Two places on a robot's cast arm need protection: a sleeved cable bundle, 46 mm thick, is clamped there and rubs on the paint on either side of its clamp whenever the arm moves.

- The arm's face is flat for 153 mm across and then rounds off. The wall behind it is 10 mm of iron and can be tapped.
- A saddle clamps the bundle on top of the part, with two M6 screws 72 mm apart across the arm. The bundle runs along the arm.
- In the first place the saddle sits at the middle of the part; in the second, 78 mm nearer the shoulder.
- The same part should serve both places.
- Indoors, with dust and some grease. 2,400 a year, two on each robot.

What rubs is a soft sleeve, so the surface should be smooth and slippery and must not rust once scratched. Black acetal sheet, 3 mm thick, does that, and the iron behind it gives the stiffness.

The plate is 196 mm along the arm and 160 mm across, so it covers the flat and reaches about 3 mm past it on each side. Four M5 button screws near the corners hold it by itself, so it stays put when a saddle is opened.

To make one part fit both places, I give it two pairs of 6.6 mm saddle holes: one at the middle and one 78 mm toward the shoulder. Each place uses one pair and leaves the other empty. That costs two extra holes and saves a second part number. The outline and holes are laser-cut, with 8 mm corners.

The model, in CadQuery:

```python
"""Chafing plate."""

import cadquery as cq

CLEAR = {3: 3.4, 4: 4.5, 5: 5.5, 6: 6.6, 8: 9, 10: 11, 12: 13.5, 16: 17.5, 20: 22}


def corners(x, y):
    return [(x, y), (-x, y), (-x, -y), (x, -y)]


BUNDLE = 46


def saddle_spots(d):
    return [(-d / 2 - 13, 0), (d / 2 + 13, 0)]


CHAFE_SHEET, CHAFE_SIZE = 3, (196, 160)
CHAFE_SPOTS, CHAFE_SADDLES = corners(90, 52), (0, -78)

plate = (
    cq.Workplane("XY")
    .box(*CHAFE_SIZE, CHAFE_SHEET, centered=(True, True, False))
    .edges("|Z")
    .fillet(8)
    .faces(">Z")
    .workplane(origin=(0, 0, 0))
    .pushPoints(CHAFE_SPOTS)
    .hole(CLEAR[5])
    .faces(">Z")
    .workplane(origin=(0, 0, 0))
    .pushPoints([(x, y) for x in CHAFE_SADDLES for y, _ in saddle_spots(BUNDLE)])
    .hole(CLEAR[6])
)

result = plate
```
